A sheet steel cap of about 10 kg covers the chain drive on top of a sampling machine's column, and this part holds one side of it. One person on a ladder fits the cap, so it must rest in place by itself while the bolts go in.

Measure from the top plate's upper face and the column's centre. The plate's edge lies 229.5 mm out and runs from 130 mm behind the centre to 215 mm ahead. The cap's side is 2 mm thick with its inner face 230.5 mm out, and the underside of its roof is 102 mm up; the bend between them has an inside radius of 2 mm. Two M8 × 12 bolts with 1.6 mm washers come in from outside, 18 mm up, at 100 mm behind and 185 mm ahead. Stay more than 200 mm from the centre plane, clear of the chain. It works outdoors; 160 are needed a year.

The part has two jobs: to carry the cap's roof for a moment, and to give its bolts a thread for good. A flat plate on edge does both. I laser cut it from 8 mm S235, weld it along the top plate's edge and tap it after welding.

Its outer face is flush with the plate's edge, which leaves the cap 1 mm of play. Past washer and sheet, an M8 × 12 bolt has 8.4 mm left, so it uses the plate's full 8 mm once the cap's side is drawn in.

Two horns, 25 mm wide, rise at the ends to 101.5 mm. The cap comes to rest on them after dropping about 0.2 mm, when its bends meet their outer edges, with the bolt holes practically in line. Nothing needs support between them, so the middle is only 35 mm high, which still leaves 17 mm above the hole centres. All corners above the foot are rounded to 8 mm.

CAD program (CadQuery, mm):

```python
"""Cap ear, lying flat: x points ahead from the column's centre, y up from the top plate's upper face, z through the thickness."""

import cadquery as cq

HEIGHT = 4166
COLUMN_TOP = 4050
TOP_T = 12
TOP_WING = (-130, 215)
EAR_H, EAR_T, EAR_HORN, EAR_HORN_GAP = 35, 8, 25, 0.5  # the cap lies on the horns while its bolts go in
CAP_T = 2
CAP_BOLT_Y, CAP_BOLT_Z = (-100, 185), 4080
TOP_Z = COLUMN_TOP + TOP_T

(tail, nose), top = TOP_WING, HEIGHT - CAP_T - EAR_HORN_GAP - TOP_Z
ear = (
    cq.Workplane("XY")
    .polyline([(tail, 0), (nose, 0), (nose, top), (nose - EAR_HORN, top), (nose - EAR_HORN, EAR_H),
               (tail + EAR_HORN, EAR_H), (tail + EAR_HORN, top), (tail, top)])
    .close()
    .extrude(EAR_T)
    .edges("|Z").edges("not <Y")
    .fillet(8)
    .faces(">Z").workplane(origin=(0, 0, 0))
    .pushPoints([(y, CAP_BOLT_Z - TOP_Z) for y in CAP_BOLT_Y])
    .hole(8)  # M8
)

result = ear
```
